- One of three jaws, 120° apart, that grip round tools of 0.5 to 4 mm in a surgical drill chuck.
- Datum: the chuck's rear face, lengths in mm along its axis, with the jaws open to 3.3.
- Body: 4.0 bore slanted 14°, aimed at the axis at 38.3. Nose face at 30.5; rear stop at 8.
- Travel from here: 6.0 forward, 1.8 back.
- Nut, at 15.2–20.2: conical right-hand buttress thread, pitch 1.25, 0.8 deep. Its root radius is 8.01 at the rear and falls at 14°; its crests end at radius 6.2. The square flank that pushes forward crosses this jaw at 15.46 and every 1.25.
- Load: 520 N from the nut, 1,250 N on the tool.
- Oiled, washed, steamed at 134 °C.
- 1,000 a year.

Hard tools, thin wires and sliding teeth call for 440C stainless steel at 56 HRC. A single rod diameter, 3.97 mm, suits centreless grinding and leaves 0.03 mm in the bore. Teeth and bite are milled before hardening.

The bite runs parallel to the chuck's axis for 8.4 mm. It is a flat 0.52 mm wide between flanks at 120°, so three jaws meet at an opening of 0.3 mm, below the thinnest wire.

Grooves at 1.25 mm pitch serve the whole travel. Fully shut, two of their square flanks still bear on the nut. The first flank lies 1.53 mm from the tail's centre, along the chuck's axis, to meet this jaw's place on the thread. The teeth curve at 6 mm, tighter than the nut's small end, and this curve also keeps the jaw from rolling.

The weak case is a 0.5 mm wire: the jaw then stands 7 mm out of the nose, with an estimated bending stress of 630 N/mm². That is to be tested.

CAD program (OpenSCAD, mm):

```openscad
// Jaw A. Origin at the centre of its tail, z along the jaw's own axis towards the tip, x away from the chuck's axis.
// With the jaws open to 3.3, the origin lies 10.2 from the chuck's rear face, at radius 7.01.

$fn = 96;

EDGE = 0.2;  // broken edges
BODY_L = 30.5;
NUT_Z = 15.2;
JAWS = 3;
JAW_ANGLE = 14;
JAW_D = 3.97;
TIP_OUT = 1.4;
TIP_R = 1.6;
OPENING = 3.3;
JAW_H = 21.7;
JAW_TEETH = 10;
SHUT_OPENING = 0.3;  // the jaws meet only below the thinnest wire, 0.5
SLOPE = tan(JAW_ANGLE);
JAW_COS = cos(JAW_ANGLE);
TAIL_R = TIP_R + JAW_H * SLOPE;
TAIL_Z = BODY_L + TIP_OUT - JAW_H;
JAW_BACK = JAW_D / 2 / JAW_COS;  // from a jaw's axis out to its crests
JAW_ROD_L = JAW_H / JAW_COS + JAW_D / 2 * SLOPE;
BITE_X = OPENING / 2 - TAIL_R;
BITE_W = SHUT_OPENING * tan(180 / JAWS);
JAW_PLACES = [for (k = [0 : JAWS - 1]) 75 + k * 360 / JAWS];
PITCH = 1.25;
TOOTH_DEPTH = 0.8;
CREST_PLAY = 0.2;
FLANK_PLAY = 0.02;
BREAK_OUT = 0.1;
NUT_ROOT_R = TAIL_R - (NUT_Z - TAIL_Z) * SLOPE + JAW_BACK + CREST_PLAY;  // at the rear face
NUT_BORE = 12.4;  // where the cone of the crests ends
TOOTH_R = 6;  // the jaws' teeth curve slightly tighter than the nut's small end
LEAD_ANGLE = atan(PITCH / (PI * (NUT_ROOT_R + NUT_BORE / 2)));

// A thread groove with its root at (r, z): the load flank square to the axis, the other at 45 degrees.
module buttress(r, z, depth) {
    back = depth / (1 - SLOPE);
    polygon([[r, z], [r + back, z - back], [r + depth, z]]);
}

// [x, z] of each groove's root from a jaw's tail, across and along the chuck's axis.
function tooth_roots(place) =
    let (first = (NUT_Z - TAIL_Z + PITCH * place / 360 + FLANK_PLAY) % PITCH)
    [for (k = [0 : JAW_TEETH - 1])
        [JAW_BACK - TOOTH_DEPTH - (first + k * PITCH) * SLOPE, first + k * PITCH]];

place = JAW_PLACES[0];

// square to the chuck's axis
module upright() {
    rotate([0, JAW_ANGLE, 0]) children();
}

module groove() {
    rotate([0, 0, -30])
        rotate_extrude(angle = 60)
            buttress(TOOTH_R, 0, TOOTH_DEPTH + BREAK_OUT);
}

module rod() {
    r = JAW_D / 2;
    rotate_extrude()
        polygon([[0, 0], [r - EDGE, 0], [r, EDGE], [r, JAW_ROD_L], [0, JAW_ROD_L]]);
}

// the tip, the bite and its flanks at 120 degrees
module bite() {
    wide = BITE_W / 2 + JAW_D / 2 * tan(180 / JAWS);
    translate([0, 0, JAW_H - BODY_L])
        linear_extrude(BODY_L)
            polygon([
                [BITE_X, -BITE_W / 2], [BITE_X + JAW_D / 2, -wide], [JAW_D, -wide],
                [JAW_D, wide], [BITE_X + JAW_D / 2, wide], [BITE_X, BITE_W / 2]
            ]);
}

difference() {
    intersection() {
        rod();
        upright() bite();
    }
    upright()
        for (root = tooth_roots(place))
            translate([root[0] - TOOTH_R, 0, root[1]])
                rotate([LEAD_ANGLE, 0, 0])
                    groove();
}
```
